Between a breaker mechanism and the control compartment above it we need a dividing sheet. It carries one cable socket and otherwise only itself.

Positions are from the left wall's inner face and back from the bay's front. The walls stand 415 mm apart; the tank's face is 216 mm back. Along the front, 2 mm posts line both walls for 23 mm, and the sheet rests on a rail 22 mm deep. The terminal panel's flanges stand against the walls from 75 to 95 mm back. The sheet is held by 4 mm rivets through each wall, 12 mm above its underside, 120 and 200 mm back.

Passing through it:
- the mechanism's harness, 79 mm from the left and 55 back, with two plugs already on it, 30.5 × 15 mm and 20.3 × 15 mm
- an earth wire, 18 from the left and 54 back
- a socket with M20 thread, 41 from the left and 160 back

Openings for wires get rubber edging that takes 1.5 mm a side. Volume: 2,000 yearly.

The sheet needs fixing only at the walls, so it is a flat floor of 1.5 mm galvanised steel with a 20 mm flange bent up on each side. The flanges run from the tank's face to 105 mm behind the bay's front. That takes in both rivets and stops 10 mm short of the terminal panel's flanges.

In front of them the floor has no flanges and is 409 mm wide, which passes between the posts with 1 mm to spare on each side. It rests on the rail there and needs no fixing of its own.

The harness gets a window of 37 × 58 mm. With the edging in, 34 mm of width is left, so the 30.5 mm plug and then the smaller one go through without being taken off their wires. A second window, 40 × 58 mm, takes the earth wire. Both have 5 mm corners, and the edging can follow the rear ones. The windows start 10 mm behind the bay's front, so the rail covers their first 12 mm and leaves 46 mm open. The edging runs along the rear edge and both sides, and ends just behind the rail, so that the sheet lies flat on it. The fourth side of each opening is the rail's own edge, which stays bare: the wires pass 32 and 33 mm behind it. The socket sits in a 20.2 mm hole. Everything is cut by laser before the two bends.

The part in OpenSCAD (millimetres):

```openscad
// Roof. Floor of the control compartment; it lies flat, with its underside on z = 0.
// x = 0 is 253 to the right of the left wall's inner face; y = 0 is 80 behind the bay's front, and y runs back.
// BAY_FRONT, TANK, ROOF_WINDOW_H and the second numbers of ROOF_RIVETS and LOOM_SOCKET count toward the front, against y.

$fn = 96;

LEFT = -253;  // inner faces of the side walls
RIGHT = 162;
BAY_FRONT = 80;
SHEET = 1.5;
TANK = -136;
TOP_RAIL = [231.5, 247.5, 22];
RIVET_HOLE = 4.2;
ROOF = TOP_RAIL[1];
ROOF_WINDOWS = [[-245, -205], [-197, -160]];
ROOF_WINDOW_H = [12, 70];
ROOF_WINDOW_R = 5;
ROOF_RIVETS = [[ROOF + 12, -120], [ROOF + 12, -40]];
FLANGE = 20;
SOCKET_HOLE = 20.2;
LOOM_SOCKET = [-212, -80];  // x, -y
eps = 0.01;

module pane(x0, x1, y0, y1, radius) {
    translate([x0 + radius, y0 + radius])
        offset(r = radius)
            square([x1 - x0 - 2 * radius, y1 - y0 - 2 * radius]);
}

// Channel section with its two lower corners rounded, open height up to top.
module trough(inset, radius, top) {
    hull() {
        for (x = [LEFT + inset + radius, RIGHT - inset - radius])
            translate([x, inset + radius])
                circle(radius);
        translate([LEFT + inset, top - 1])
            square([RIGHT - LEFT - 2 * inset, 1]);
    }
}

// Section of the sheet, bent at an inside radius of one thickness.
module folded() {
    difference() {
        trough(0, 2 * SHEET, FLANGE);
        trough(SHEET, SHEET, FLANGE + 1);
    }
}

module roof() {
    difference() {
        union() {
            translate([0, -TANK, 0])
                rotate([90, 0, 0])
                    linear_extrude(-TANK - 25)
                        folded();
            translate([LEFT + 2 * SHEET, 3 - BAY_FRONT, 0])
                cube([RIGHT - LEFT - 4 * SHEET, 25 + BAY_FRONT - 3 + eps, SHEET]);
        }

        translate([0, 0, -eps])
            linear_extrude(SHEET + 2 * eps) {
                for (w = ROOF_WINDOWS)
                    pane(w[0], w[1], -ROOF_WINDOW_H[1], -ROOF_WINDOW_H[0], ROOF_WINDOW_R);
                translate([LOOM_SOCKET[0], -LOOM_SOCKET[1]])
                    circle(d = SOCKET_HOLE);
            }

        for (p = ROOF_RIVETS)
            translate([LEFT - eps, -p[1], p[0] - ROOF])
                rotate([0, 90, 0])
                    cylinder(d = RIVET_HOLE, h = RIGHT - LEFT + 2 * eps);
    }
}

roof();
```
